A score rail on a tabletop football game is held up at each end by one of these. The rail is 16 mm wide and 2 mm thick, and its underside must be 6 mm above the end board. It ends 88 mm from the game's middle and has a 3.8 mm hole at 84 mm; a moulding mark up to 0.5 mm high and 4 mm wide may stand on its end face. The board is 12 mm MDF with a 2.5 mm hole right through, below the rail's hole, and nothing may come out underneath. A marker 19.4 mm wide slides on the rail and must be stopped 78 mm from the middle. Fingers bump into it all the time, so no sharp corners. Production is 200,000 a year.

One screw can fix both rail and holder if it passes through the rail's hole. A 3.5 × 25 mm countersunk wood screw suits the pilot. Its head sits 13 mm above the board, so 12 mm of screw remain and the tip ends flush under the board.

The body is moulded ABS, 21 mm wide to stop the marker fully and 12 mm long, which puts its inner face at 78 mm. An arched top falls to 9 mm at the sides and keeps the corners low. The crown is 13.5 mm high, 0.5 mm above the screw's head. A 13 mm crown would fall away under the flat head and leave its steel rim 0.4 mm proud on two sides; from 13.5 mm the arch is still 13.07 mm high there, just above the rim. The countersink runs on up to the crown, where it is 8 mm wide, because a straight-sided recess would give fingers a new square edge. The edges round the top have a 1 mm radius, as square ones would miss the need for no sharp corners.

A slot from the inner side takes the rail 6 mm up, with 0.3 mm of play. Two small ribs in its roof nip the rail's tip by 0.1 mm, which stops rattle. In the slot's end a pocket 5 mm wide leaves 0.7 mm for the moulding mark.

Two pockets from below, each 5 × 8 mm, core out the thick base on either side of the screw.

The model, in FreeCAD:

```python
"""Holder. The origin is on the board at the screw's axis, 84 mm from the game's middle, which lies towards -y."""

import math

import FreeCAD as App
import Part
from FreeCAD import Vector

COUNTER_SPAN = 156
STRIP_W, STRIP_T, STRIP_Z = 16, 2, 6
STRIP_L, STRIP_PLAY = 176, 0.3  # its ends lie in the holders
HOLDER_W, HOLDER_L, HOLDER_H, HOLDER_SIDE = 21, 12, 13.5, 9
TOP_R = 1  # fingers bump into the edges round the top
HOLDER_POCKET, HOLDER_WALL, CRUSH_W, CRUSH_X, CRUSH = 5, 2, 1.2, 3.5, 0.1
GATE_POCKET_W, GATE_ROOM = 5, 0.7  # a pocket in the end of the slot takes the vestige of the strip's gate
COUNTER_CLEAR = 3.8
COUNTER_HEAD = 7
HEAD_SINK = 0.5  # from the crown down to the screw's head, so that the arch doesn't bare its rim
COUNTER_SCREW_Y = (COUNTER_SPAN + HOLDER_L) / 2
DRAFT, SEAT_DRAFT = 1, 0.5


def loft(start, end):
    """A solid with flat sides between two outlines, each a list of points."""
    wires = [Part.makePolygon(points + points[:1]) for points in (start, end)]
    return Part.makeLoft(wires, True, True)


def rectangle(width, length):
    """The corners of a rectangle round the origin."""
    x, y = width / 2, length / 2
    return [(-x, -y), (x, -y), (x, y), (-x, y)]


def rounded_outline(inset, z):
    """The holder's outline at height z, every side moved in by inset."""
    radius = 1.5 - inset
    x, y = HOLDER_W / 2 - 1.5, HOLDER_L / 2 - 1.5
    corners = [(x, y, 0), (-x, y, 90), (-x, -y, 180), (x, -y, 270)]
    arcs = [
        Part.makeCircle(radius, Vector(cx, cy, z), Vector(0, 0, 1), angle, angle + 90)
        for cx, cy, angle in corners
    ]
    edges = []
    for arc, following in zip(arcs, arcs[1:] + arcs[:1]):
        edges += [arc, Part.makeLine(arc.Vertexes[-1].Point, following.Vertexes[0].Point)]
    return Part.Wire(edges)


def slot_profile(grow=0.0):
    """The slot's outline with the two ribs in its roof, every side moved out by grow."""
    side = (STRIP_W + STRIP_PLAY) / 2 + grow
    floor = STRIP_Z - grow
    roof = STRIP_Z + STRIP_T + STRIP_PLAY + grow
    crest = STRIP_Z + STRIP_T - CRUSH + grow
    rib = CRUSH_W / 2 - grow
    return [
        (-side, floor),
        (side, floor),
        (side, roof),
        (CRUSH_X + rib, roof),
        (CRUSH_X + rib, crest),
        (CRUSH_X - rib, crest),
        (CRUSH_X - rib, roof),
        (-CRUSH_X + rib, roof),
        (-CRUSH_X + rib, crest),
        (-CRUSH_X - rib, crest),
        (-CRUSH_X - rib, roof),
        (-side, roof),
    ]


def holder_slot():
    """Takes the end of the strip, from -y; two ribs in its roof pinch the tip, and the screw pins it."""
    end = STRIP_L / 2 + STRIP_PLAY - COUNTER_SCREW_Y
    length = 3 * HOLDER_L
    grow = length * math.tan(math.radians(SEAT_DRAFT))
    slot = loft(
        [Vector(x, end, z) for x, z in slot_profile()],
        [Vector(x, end - length, z) for x, z in slot_profile(grow)],
    )
    depth = GATE_ROOM - STRIP_PLAY
    height = STRIP_T + STRIP_PLAY
    inset = depth * math.tan(math.radians(DRAFT))
    middle = STRIP_Z + height / 2
    gate_pocket = loft(
        [Vector(x, end, middle + z) for x, z in rectangle(GATE_POCKET_W, height)],
        [
            Vector(x, end + depth, middle + z)
            for x, z in rectangle(GATE_POCKET_W - 2 * inset, height - 2 * inset)
        ],
    )
    return slot.fuse(gate_pocket)


def holder_pockets():
    """Cored from below: the screw's way, and a pocket on each side of it."""
    spacing = HOLDER_W - 2 * HOLDER_WALL - HOLDER_POCKET
    length = HOLDER_L - 2 * HOLDER_WALL
    height = STRIP_Z - HOLDER_WALL
    inset = height * math.tan(math.radians(DRAFT))
    pocket = loft(
        [Vector(x, y, 0) for x, y in rectangle(HOLDER_POCKET, length)],
        [Vector(x, y, height) for x, y in rectangle(HOLDER_POCKET - 2 * inset, length - 2 * inset)],
    )
    screw_way = Part.makeCone(COUNTER_CLEAR / 2 + 0.1, COUNTER_CLEAR / 2, STRIP_Z)
    return screw_way.multiFuse(
        [pocket.translated(Vector(x, 0, 0)) for x in (-spacing / 2, spacing / 2)]
    )


def screw_hole():
    """The countersunk hole from the crown down into the slot."""
    bottom = STRIP_Z + STRIP_T / 2
    hole = Part.makeCylinder(COUNTER_CLEAR / 2, HOLDER_H, Vector(0, 0, bottom))
    head = COUNTER_HEAD / 2 + HEAD_SINK
    # 90 degrees, and on past the crown
    countersink = Part.makeCone(0, 2 * head, 2 * head, Vector(0, 0, HOLDER_H - head))
    return hole.fuse(countersink)


left = Vector(-HOLDER_W / 2, -HOLDER_L, HOLDER_SIDE)
right = Vector(HOLDER_W / 2, -HOLDER_L, HOLDER_SIDE)
arch = Part.Arc(left, Vector(0, -HOLDER_L, HOLDER_H), right).toShape()
sides = Part.makePolygon(
    [right, Vector(HOLDER_W / 2, -HOLDER_L, 0), Vector(-HOLDER_W / 2, -HOLDER_L, 0), left]
)
crown = Part.Face(Part.Wire([arch] + sides.Edges)).extrude(Vector(0, 2 * HOLDER_L, 0))

height = HOLDER_H + TOP_R  # the crown trims it
inset = height * math.tan(math.radians(DRAFT))
body = Part.makeLoft([rounded_outline(0, 0), rounded_outline(inset, height)], True, True)
holder = body.common(crown).Solids[0]
top = max(holder.Faces, key=lambda face: face.CenterOfMass.z)
holder = holder.makeFillet(TOP_R, top.Edges)
holder = holder.cut(holder_slot()).cut(holder_pockets()).cut(screw_hole()).removeSplitter()

result = holder
Part.show(result)
```
